Body of a robot arm's first turning joint; it also carries the shoulder joint on its side. Turning axis z and side axis x cross at 0.

- Base link: face at z −65; never touch it.
- Glide ring: on a 113 mm seat, z −64.5 to −62; a silicone band runs on it across the gap to the base link.
- Reducer and bearing carrier: 110 mm across, seated at z −32 by twelve M4 on 102 mm, from 15°.
- Motor stator: 70 mm across, z −15.5 to 9.5; windings 66 mm across, 5 mm longer at each end.
- Rear bearing: 42 × 7 mm, from z 16.
- Shoulder flange: 106 mm spigot, x 62 to 73, with twelve radial M4 at x 67.5 and a 3 mm clocking pin midway between two of them; a band on a 114 mm seat covers the screws.
- Brake bush: 10 × 8 mm, top at z 28, 27.5 mm from the axis at 120°.
- Drive board at z 44, 81 mm across, on posts on a 74 mm circle, located by two 3 mm dowels on 73 mm.
- Brake solenoid's bracket: over the z 28 face, held by two M2.5 and two 2 mm dowels beside the bush.
- Drive board's heat block: on the z 28 face, held by two M2.5 at x 33.75, y −6 and −14.
- Cable bracket, which takes the cap's screws: at z 60, on three M2.5 posts of its own on the 74 mm circle.
- Cap: 103 mm across, lip 95.8 mm; gasket face at z 72.
- Peak torque 217 N m; dust and splashes; 1,500 a year.

Reducer, stator and bearing must share one axis, inside a closed shell with a port at its side. Milling that from solid starts with a 5.6 kg block. A gravity die casting in A356 on a sand core gives 3.5 mm outer walls, and a hollow round the motor sleeve that widens behind the cap's mouth, where no straight cutter could reach. Round the reducer, boring leaves 3 mm, and 2.5 mm toward the port.

The outside is two 116 mm barrels that flow into each other. Seats have 1.2 mm of stock. The bores step down from the front, 110, 70.05, 68, 42 and 39 mm, so one clamping cuts them all. The extra 0.05 mm is for the stator's adhesive.

A 13.5 mm ring of metal backs the reducer's seat and takes M4 threads 8.5 mm deep. At peak torque each screw carries 217 / 0.051 / 12 = 355 N.

In the port, a 2.5 mm ledge stops the spigot. The wall behind the motor is 12 mm thick, enough for the bush and a vented well below it. A 16 × 8 mm slot lets the motor leads out.

The model, in CadQuery:

```python
"""Base joint housing. One casting for each size of joint; its port is machined for a tube or for the next joint's flange."""

import math
import cadquery as cq

PITCH = {2: 0.4, 2.5: 0.45, 3: 0.5, 4: 0.7, 6: 1, 8: 1.25}
CLEAR = {2: 2.4, 2.5: 2.9, 3: 3.4, 4: 4.5, 6: 6.6, 8: 9}
LEAD_IN, BREAK = 0.5, 0.3  # chamfers
SLIP = 0.04
BOND = 0.05
RUNNING_GAP, BAND_LAP, BAND_SEAT = 0.5, 3, 1  # at each turning seam, a band lies in a groove across the gap
GLIDE_T = 0.5
PORT_LEDGE = 2.5  # a spigot's stop
LAP_MORE = 3
HEAD_SINK = 0.2
PILOT = 3  # the reducer's output in its flange
CARRIER_T, CARRIER_LIP, SEAL_W = 2, 1, 4
SEAT_RING = 13  # metal under the reducer's seat, to which the sand core's room adds 0.5
GEAR_THREAD = 8.5
END_PLAY = 0.2  # the cam's thrust lifts the rotor no further: then the bearing's wave spring lies flat
CATCH_OVER = 0.5
BRAKE_ANGLE = 120
BUSH_D, BUSH_LEN, PIN_WELL, PIN_WELL_DEEP, VENT_D = 10, 8, 6.5, 9, 1.5  # the pin runs in a JIS B 5201 bush, bonded flush in a reamed seat of the housing; its spring stands in a well
EAR_X = 1
ANGLE_DOWEL = 2
ANGLE_DOWEL_SEAT = 4
ANGLE_DOWEL_STEP = 4.25
ROD_GAP = 1
CLOCK_D = 3
CLOCK_SLOT = 5
ZERO_MARK = (1.5, 0.5)  # a drilled dot on the housing: the output's pin stands at it when the joint is at zero
POST_M = 2.5
POST_THREAD = 7.5
POST_ANGLES = (60, 180, 300)
BOARD_POST_TURN = 17
BOARD_DOWEL = 3
BOARD_DOWEL_SEAT = 5.5
BOARD_DOWEL_ANGLES = (45, 225)
BLOCK_W = 14
BLOCK_FOOT = (30, 36.5)
GASKET_GAP = 2
LEAD_SLOT = (16, 8)  # passes the motor's plug
CAST_STOCK = 1.2
DOWEL_SLOT = 1
J3_Y = -10  # the motor's socket on the board

# The arm's drive
stator_d, winding, rim, seal_cone = 70, 5, 2, 2.5
nose_bearing, tail_bearing, rear_wall = (35, 44, 5), (30, 42, 7), 5
bearing_wave, pin_r = (4, 0.5, 1.4, 40), 27.5
solenoid, rod_d, post_r = (30, 16, 14), 2, 37

# The shoulder size. Its frame: the origin where the axes cross, +z toward the cap, +x out of the port.
d, blend, port, top, wall, bevel = 116, 62, 73, 78, 3.5, 4
cap_d, mouth_d, spigot_d, seam_screw = 103, 96, 106, (4, 10, 12)
gear_d, out_len, gear_pcd, gear_screw = 110, 34, 102, (4, 30, 12)
stack, pocket_r = 25, 53

r = d / 2
front = blend + BAND_LAP  # where the next link begins
socket = port - blend
band_r = r - BAND_SEAT
glide_r = band_r - GLIDE_T
z_out = -front - PILOT
z_gear = z_out + out_len
z_seat = z_gear + CARRIER_T
z_bearing = z_gear + CARRIER_LIP
z_seal = z_bearing + nose_bearing[2] + seal_cone
z_stack = z_seal + SEAL_W + 1 + winding
z_shoulder = z_stack + stack
z_wall = z_shoulder + winding + 1.5
z_slot = z_wall - 0.3 - LEAD_SLOT[1] / 2
z_preload = z_wall + tail_bearing[2]
z_lip = z_preload + bearing_wave[1] + END_PLAY
z_rear = z_preload + rear_wall
z_face = top - bevel - GASKET_GAP
sleeve_r = post_r + 3.5
ear_y = solenoid[1] / 2 + 6
rod_aside = CATCH_OVER + ROD_GAP + rod_d / 2
clock = 180 + 180 / seam_screw[2]  # midway between two screws
winding_room = stator_d - rim
shaft_eye = tail_bearing[1] - 3
lead_slot_floor = winding_room / 2 - 2


def broken(points):
    """An outline of (r, z) in which each corner given as (r, z, c) is chamfered by c."""
    out = []
    for k, (r, z, *cut) in enumerate(points):
        for other in (points[k - 1], points[(k + 1) % len(points)]) if cut else ():
            share = cut[0] / math.dist(other[:2], (r, z))
            out.append((r + (other[0] - r) * share, z + (other[1] - z) * share))
        if not cut:
            out.append((r, z))
    return out


def turned(points):
    """A round piece about z, from half its section."""
    return cq.Workplane("XZ").polyline(broken(points)).close().revolve(360, (0, 0), (0, 1))


def polar(r, angle, aside=0):
    """The point at r along the ray at this angle, then aside to its left."""
    a = math.radians(angle)
    return (r * math.cos(a) - aside * math.sin(a), r * math.sin(a) + aside * math.cos(a))


def drilled(points, z, diameter, depth):
    """Round holes from z, downward if the depth is negative."""
    return cq.Workplane("XY", origin=(0, 0, z)).pushPoints(points).circle(diameter / 2).extrude(depth)


def tapped_holes(points, z, m, depth):
    """Blind threads from z, each with its tap drill running on."""
    run_on = math.copysign(1.6 * PITCH[m], depth)
    return drilled(points, z, m, depth).union(drilled(points, z, m - PITCH[m], depth + run_on))


def swept_tee(r, c):
    """A barrel along z and a branch along x, all of radius r, that flow together within c of the middle."""
    near = c * (1 - math.sqrt(0.5))

    def arc(*points):
        return cq.Edge.makeThreePointArc(*(cq.Vector(*p) for p in points))

    def face(*edges):
        return cq.Face.makeFromWires(cq.Wire.assembleEdges(edges))

    back = (
        cq.Workplane("XY", origin=(0, 0, -c))
        .moveTo(0, -r).threePointArc((-r, 0), (0, r)).close()
        .extrude(2 * c)
    )
    faces = [
        back.faces("%CYLINDER").val(),
        face(*(arc((c, -r, 0), (c, 0, k * r), (c, r, 0)) for k in (1, -1))),
    ]
    for k in (1, -1):
        bend = (
            cq.Workplane("YZ", origin=(c, 0, 0))
            .moveTo(-r, 0).threePointArc((0, k * r), (r, 0)).close()
            .revolve(90, (0, k * c), (k, k * c))
        )
        end = [arc((0, -r, k * c), (side * r, 0, k * c), (0, r, k * c)) for side in (1, -1)]
        cheek = [
            cq.Edge.makeLine(cq.Vector(0, k * r, -c), cq.Vector(0, k * r, c)),
            *(arc((0, k * r, side * c), (near, k * r, side * near), (c, k * r, 0)) for side in (1, -1)),
        ]
        faces += [bend.faces("%TORUS").val(), face(*cheek), face(*end)]
    return cq.Workplane(obj=cq.Solid.makeSolid(cq.Shell.makeShell(faces)).fix())


def cast_collar(r, length):
    """A collar as cast: longer by the stock, its end drafted."""
    collar = turned([(0, 0), (r, 0), (r, length + CAST_STOCK), (0, length + CAST_STOCK + r / 10)])
    return collar.rotate((0, 0, 0), (0, 0, 1), 90)


def at_port(body):
    """Stand a piece on the floor of the housing's socket: z out of the port, x toward the cap."""
    floor = cq.Plane(origin=(blend, 0, 0), xDir=(0, 0, 1), normal=(1, 0, 0))
    return cq.Workplane(obj=body.val().moved(cq.Location(floor)))


# The outside of a joint housing, with stock on its three ends
rim_r = cap_d / 2 + 0.3
bend_r = ((r - rim_r) ** 2 + (z_face - blend) ** 2) / (2 * (r - rim_r))
half_bend = math.atan2(z_face - blend, rim_r - r + bend_r) / 2
shoulder = (  # the shoulder that draws in toward the cap
    cq.Workplane("XZ")
    .moveTo(r, blend)
    .threePointArc((r - bend_r + bend_r * math.cos(half_bend), blend + bend_r * math.sin(half_bend)), (rim_r, z_face))
    .lineTo(rim_r - 1, z_face + CAST_STOCK)
    .lineTo(0, z_face + CAST_STOCK + 3)
    .lineTo(0, blend)
    .close()
    .revolve(360, (0, 0), (0, 1))
)
skin = (
    swept_tee(r, blend)
    .union(shoulder)
    .union(cast_collar(r, BAND_LAP - RUNNING_GAP).rotate((0, 0, 0), (1, 0, 0), 180).translate((0, 0, -blend)))
    .union(at_port(cast_collar(r, socket)))
)

# What the sand core leaves: the bores less their stock, the jacket round the motor sleeve, the board room and the port
k, inner, ledge = CAST_STOCK, r - wall, min(spigot_d / 2 - PORT_LEDGE, pocket_r)
z_ring, z_end = z_seat + SEAT_RING, z_face + 8
gear, stator, coils, eye, mouth = gear_d / 2 - k, stator_d / 2 - k, winding_room / 2 - k, shaft_eye / 2 - k, mouth_d / 2 - k
room = (
    at_port(turned([
        (0, socket + 12), (ledge, socket + 12), (ledge, -LAP_MORE - 1), (pocket_r, -LAP_MORE - 5),
        (pocket_r, 0.4 * r - blend), (0, 0.4 * r - blend)]))
    .cut(turned([
        (0, -front), (r - 0.5, -front), (r - 0.5, z_ring - 3), (inner - 1, z_ring + 0.5),
        (sleeve_r, z_ring + 0.5, 1.5), (sleeve_r, z_rear + k), (0, z_rear + k)]))
    .union(turned([
        (0, -front - 10), (gear, -front - 10), (gear, z_seat - k, 1.5), (stator, z_seat - k),
        (coils, z_shoulder - k), (coils, z_wall - k, 1.5), (eye, z_wall - k), (eye, z_rear + k),
        (sleeve_r, z_rear + k), (sleeve_r, z_ring + 0.5, 1), (inner, z_ring + 0.5, 1), (inner, blend - 3),
        (mouth, z_face - 2), (mouth, z_end), (0, z_end)]))
)

# Seats of reducer, stator and rear bearing, all H7 and cut in one clamping
face_z, gear, stator, bearing = RUNNING_GAP - front, gear_d / 2, (stator_d + BOND) / 2, tail_bearing[1] / 2
housing_bore = [
    (glide_r, face_z), (gear, face_z, LEAD_IN), (gear, z_seat), (stator, z_seat, LEAD_IN), (stator, z_shoulder),
    (winding_room / 2, z_shoulder), (winding_room / 2, z_wall), (bearing, z_wall, BREAK), (bearing, z_lip),
    (shaft_eye / 2, z_lip), (shaft_eye / 2, z_rear)]
bores = turned([
    (0, -front - 12), (r + 2, -front - 12), (r + 2, -blend), (glide_r, -blend), *housing_bore,
    (mouth_d / 2, z_rear), (mouth_d / 2, z_face), (r, z_face), (r, top + 5), (0, top + 5)])

# What is cut from the port's collar to take an output flange: end face, band seat, bore, the ring of countersunk holes and the slot for the spigot's pin
bore = spigot_d / 2
port_cut = turned([
    (0, 0), (bore, 0), (bore, socket, LEAD_IN), (band_r, socket), (band_r, 0), (r + 2, 0),
    (r + 2, socket + 5), (0, socket + 5)])
clear = CLEAR[seam_screw[0]] / 2
sink = (2.24 * seam_screw[0] + 2 * HEAD_SINK) / 2  # where the cone of an ISO 10642 head meets the collar's outside
countersunk_hole = (
    turned([(0, 0.4), (sink + 0.4, 0.4), (clear, clear - sink), (clear, -6), (0, -6)])
    .rotate((0, 0, 0), (0, 1, 0), 90)
    .translate((band_r, 0, socket / 2))
)
for n in range(seam_screw[2]):
    port_cut = port_cut.union(countersunk_hole.rotate((0, 0, 0), (0, 0, 1), n * 360 / seam_screw[2]))
pin_slot = (
    cq.Workplane("XY", origin=(bore, 0, socket - CLOCK_SLOT))
    .box(2 * (r - bore), CLOCK_D + SLIP, CLOCK_SLOT, centered=(True, True, False))
    .rotate((0, 0, 0), (0, 0, 1), clock)
)
port_cut = port_cut.union(pin_slot)

housing = skin.cut(room).cut(bores).cut(at_port(port_cut))

m, _, count = gear_screw
gear_holes = [polar(gear_pcd / 2, (n + 0.5) * 360 / count) for n in range(count)]
housing = housing.cut(tapped_holes(gear_holes, z_seat, m, GEAR_THREAD))

posts = [polar(post_r, angle) for angle in POST_ANGLES]
board_posts = [polar(post_r, angle + BOARD_POST_TURN) for angle in POST_ANGLES]
ear_r = pin_r + rod_aside + EAR_X
solenoid_ears = [polar(ear_r, BRAKE_ANGLE, side * ear_y) for side in (1, -1)]
# Threads for the block that cools the drive board's motor bridge
block_screws = [(BLOCK_FOOT[1] - 2.75, J3_Y + side * (BLOCK_W / 2 - 3)) for side in (1, -1)]
housing = housing.cut(tapped_holes(posts + board_posts + solenoid_ears + block_screws, z_rear, POST_M, -POST_THREAD))

board_dowels = [polar(post_r - DOWEL_SLOT / 2, angle) for angle in BOARD_DOWEL_ANGLES]
solenoid_dowels = [polar(ear_r, BRAKE_ANGLE, side * (ear_y - ANGLE_DOWEL_STEP)) for side in (1, -1)]
housing = (
    housing
    .cut(drilled(board_dowels, z_rear, BOARD_DOWEL, -BOARD_DOWEL_SEAT))
    .cut(drilled(solenoid_dowels, z_rear, ANGLE_DOWEL, -ANGLE_DOWEL_SEAT))
)

# seat of the brake pin's bush, and a vented well under the pin
brake = [polar(pin_r, BRAKE_ANGLE)]
housing = (
    housing
    .cut(drilled(brake, z_rear, BUSH_D + BOND, -BUSH_LEN))
    .cut(drilled(brake, z_rear, PIN_WELL, -PIN_WELL_DEEP))
    .cut(drilled(brake, z_rear, VENT_D, z_wall - z_rear))
)

zero_mark = (
    cq.Workplane(cq.Plane(origin=(*polar(r, clock), BAND_LAP - blend), xDir=(0, 0, 1), normal=(*polar(1, clock), 0)))
    .circle(ZERO_MARK[0] / 2)
    .extrude(ZERO_MARK[1], both=True)
)
lead_slot = (  # the motor leads pass into the port
    cq.Workplane("YZ", origin=(lead_slot_floor, 0, z_slot))
    .slot2D(*LEAD_SLOT)
    .extrude(sleeve_r + 1 - lead_slot_floor)
)

result = housing.cut(zero_mark).cut(lead_slot)
```
